Where a handrail post comes up through a housing's flat roof there is an open gap, and it needs a seal. The post is a rectangular tube, 40 x 80 mm, with 4 mm corner radii. It passes the middle of a 44 x 84 mm hole in a 2 mm coated aluminium roof. Post and roof may shift slightly against each other when someone leans on the rail.

The seal has to keep wiping water and disinfectant out of the electrics below, and look tidy. The nearest bend in the roof is 61 mm from the post's centre, on one of its long sides. The post's top is still bare when you fit the seal. Two per machine, so 80 a year.

Movement between post and roof calls for something soft, and EPDM stands up to water and cleaning agents. A flat ring cut by laser from 5 mm sheet needs no mould, which 80 a year would hardly repay.

Since the post's top is free, the ring can be closed and slide down from above, so there is no slit to leak. Its opening is 38 x 78 mm with 3 mm corners, 1 mm under the post all round. An opening of 40.6 x 80.6 mm would slide on freely, but it would stand 0.3 mm clear of the post's flat sides and 0.8 mm clear at its corners, and what runs down the post would get through that gap to the electrics. The rubber stretches by about 3% to go on, and follows the post when it shifts. Press the long sides against the post while the glue sets; what still seeps through needs testing. The outside is 76 x 126 mm with 10 mm corners. That covers the roof by 16 mm along the post's long sides and 21 mm at its ends, enough to glue down, and stays 23 mm short of the bend.

The part in CadQuery (millimetres):

```python
"""Rear collar."""

import cadquery as cq

POST_W = 40
POST_D = 80
COLLAR_W, COLLAR_L, COLLAR_T = 76, 126, 5

opening = POST_D - 2  # 1 mm under the post all round, so that the rubber bears on it

collar = (
    cq.Workplane("XY")
    .rect(COLLAR_W, COLLAR_L)
    .extrude(COLLAR_T)
    .edges("|Z")
    .fillet(10)
)

cutter = (
    cq.Workplane("XY")
    .rect(POST_W - 2, opening)
    .extrude(COLLAR_T)
    .edges("|Z")
    .fillet(3)
)

result = collar.cut(cutter)
```
